When a technician pulls the tab of an SFP+ plug, this piece moves 2.7 mm outward and pushes the cage's spring tongue off the plug's latch post. Sizes in mm; x outward from the stop face, z up from the underside.

- Post: y ±1.3, 0.65 high below z 0. The tongue (about 3 N) must go down 0.95 or more beside it, and nothing may stand below z 0 there at rest.
- Zinc ramps at 22° in slots y ±1.35 to ±2.45, passing through (x −5.5, z 2.1) and falling outward.
- Guides: ceiling z 0.95, but z 1.75 beyond y ±3.7; floor z −1.35. Inner stop x 0.8. From x 7.5 outward the cable boot's flange hangs down to z 0.9.
- Wire legs Ø1.2 at y ±5.25 pull with 30 N in all; each steps from z 0.8 to −0.1 between x 1.1 and 2.1.
- Two return springs, bore 1.18, outside 1.5, at y ±3.25, z −0.45, between x 1.6 and fixed seats at x 6.6 (y ±2.45 to ±4.65, top z −0.05), which also end the stroke.
- 200,000 a year; two side slides at most in a tool.

The piece must slide, flex and snap onto wire, so I mould it in acetal, which is springy and rubs well on metal.

Two tines, 0.8 mm thick, lie flush beside the post and end in solid wedges. Pulling drives the wedges down the ramps by 2.7 x tan 22° = 1.09 mm, slightly less as they tilt. Their undersides start at z 0.05 and the tilt of about 8° costs another 0.09 mm, so the tongue goes down about 0.95 mm. That only just meets the need and leaves nothing for tolerances, so the first mouldings must be measured in a cage. The tongue's force passes through the wedge into the ramp. Each tine bends over 11.5 mm, for a strain of 3 x 0.8 x 1.09 / (2 x 11.5²) = 1.0%.

The outer blocks end at x 3.9, so they meet the seats at x 6.6 after exactly 2.7 mm. They run on the floor with 0.05 mm to spare. Spigots of Ø1.0 x 1.2 mm centre the springs.

Each side has a jaw with a stepped groove that follows the wire's own step. The pull is taken by shape, without glue or weld. A slide on each side forms the jaws.

The part in OpenSCAD (millimetres):

```openscad
// Slider.

$fn = 96;
eps = 0.01;

STROKE = 2.7;
TINE_IN = 1.5;
TINE_OUT = 2.3;
TINE_ROOT = 6.0;
TINE_Z = 0.05;
TINE_T = 0.8;
// its crown on the ramp, and the lead-in behind it
WEDGE_X = -5.5;
WEDGE_Z = 2.1;
WEDGE_TOE = 0.7;
WEDGE_ANGLE = 31;
SLIDER_X = 0.8;
SLIDER_END = 7.4;
SLIDER_HALF = 5.45;
SLIDER_Z = -1.3;
RAIL_IN = 3.8;
JAW_X = 1.6;
JAW_Z = 1.6;
SPRING_X = 1.6;
SPRING_L = 5.0;
SPRING_Y = 3.25;
SPRING_Z = -0.45;
TROUGH_D = 1.6;
SPIGOT_D = 1.0;
SPIGOT_L = 1.2;
SEAT_X = SPRING_X + SPRING_L;
SEAT_IN = 2.7;
CLIP_R = 0.25;
WIRE_D = 1.2;
WIRE_R = 1.6;
RUNNER_X = -24.5;
RUNNER_Y = 5.25;
RUNNER_Z = 0.8;
LEG_Z = -0.1;
JOGGLE = [[1.1, RUNNER_Z], [2.1, LEG_Z]];  // drives the slider, whose jaws it lies in
LEG_END = 9.6;

top = TINE_Z + TINE_T;
stop = SEAT_X - STROKE;
bed = RUNNER_Y - WIRE_D / 2;
toe = WEDGE_X - WEDGE_TOE;

// An outline of [x, z] points, standing from y0 to y1.
module side_view(points, y0, y1) {
    translate([0, y0, 0])
        rotate([90, 0, 0])
            mirror([0, 0, 1])
                linear_extrude(y1 - y0)
                    polygon(points);
}

// An outline in y and z, extruded along x from x0 to x1.
module end_view(x0, x1) {
    translate([x0, 0, 0])
        rotate([90, 0, 90])
            linear_extrude(x1 - x0)
                children();
}

// One edge of the wire leg in [x, z], at a height d from its middle line.
function wire_edge(d, steps = 16) =
    let (
        a = atan2(JOGGLE[0][1] - JOGGLE[1][1], JOGGLE[1][0] - JOGGLE[0][0]),
        t = WIRE_R * tan(a / 2),
        c0 = JOGGLE[0] + [-t, -WIRE_R],
        c1 = JOGGLE[1] + [t, WIRE_R]
    )
    concat(
        [[RUNNER_X, RUNNER_Z + d]],
        [for (i = [0 : steps]) c0 + (WIRE_R + d) * [sin(a * i / steps), cos(a * i / steps)]],
        [for (i = [steps : -1 : 0]) c1 - (WIRE_R - d) * [sin(a * i / steps), cos(a * i / steps)]],
        [[LEG_END, LEG_Z + d]]
    );

function reverse(v) = [for (i = [len(v) - 1 : -1 : 0]) v[i]];

// A tine and its wedge, from the root along the underside and back over the crown.
tine_profile = [
    [TINE_ROOT + eps, TINE_Z],
    [WEDGE_X, TINE_Z],
    [toe, TINE_Z + 0.5],
    [toe, WEDGE_Z],
    [WEDGE_X, WEDGE_Z],
    [WEDGE_X + (WEDGE_Z - top) / tan(WEDGE_ANGLE), top],
    [TINE_ROOT + eps, top]
];

block = [
    [SLIDER_X, SLIDER_Z],
    [stop - CLIP_R, SLIDER_Z],
    [stop, SLIDER_Z + CLIP_R],
    [stop, top],
    [SLIDER_X, top]
];

// plate and tines, one half
module plate() {
    lead = 0.15;  // leads under the boot's flange
    difference() {
        side_view([
            [SLIDER_X, TINE_Z],
            [SLIDER_END, TINE_Z],
            [SLIDER_END, top - lead],
            [SLIDER_END - lead, top],
            [SLIDER_X, top]
        ], -eps, bed);
        translate([0, -2 * eps, TINE_Z - eps])
            cube([TINE_ROOT, SEAT_IN + 2 * eps, TINE_T + 2 * eps]);
    }
    side_view(tine_profile, TINE_IN, TINE_OUT);
}

// jaws round the steps in the wire legs
module jaw() {
    lead = 0.5;  // spreads the wire legs as they snap on
    end_view(JAW_X, stop)
        polygon([
            [RAIL_IN, top - eps],
            [SLIDER_HALF, top - eps],
            [SLIDER_HALF, JAW_Z - lead],
            [SLIDER_HALF - lead, JAW_Z],
            [RAIL_IN, JAW_Z]
        ]);
}

// troughs and spigots for the springs
module trough() {
    end_view(SPRING_X, SLIDER_END + eps)
        hull()
            for (z = [SPRING_Z - 2, SPRING_Z])
                translate([SPRING_Y, z])
                    circle(d = TROUGH_D);
}

module spigot() {
    end_view(SPRING_X - eps, SPRING_X + SPIGOT_L)
        translate([SPRING_Y, SPRING_Z])
            circle(d = SPIGOT_D);
}

module half() {
    difference() {
        union() {
            plate();
            // blocks that seat the springs, slide on the floor and end the stroke
            side_view(block, SEAT_IN, SLIDER_HALF);
            jaw();
        }
        // bed of the wire leg
        side_view(concat(wire_edge(WIRE_D / 2), reverse(wire_edge(-WIRE_D / 2))),
                  bed, bed + 2 * WIRE_D);
        // room for the spring
        translate([SPRING_X, SEAT_IN - eps, SLIDER_Z - eps])
            cube([TINE_ROOT - SPRING_X, RAIL_IN - SEAT_IN + eps, top - SLIDER_Z + 2 * eps]);
        trough();
    }
    spigot();
}

union() {
    half();
    mirror([0, 1, 0]) half();
}
```
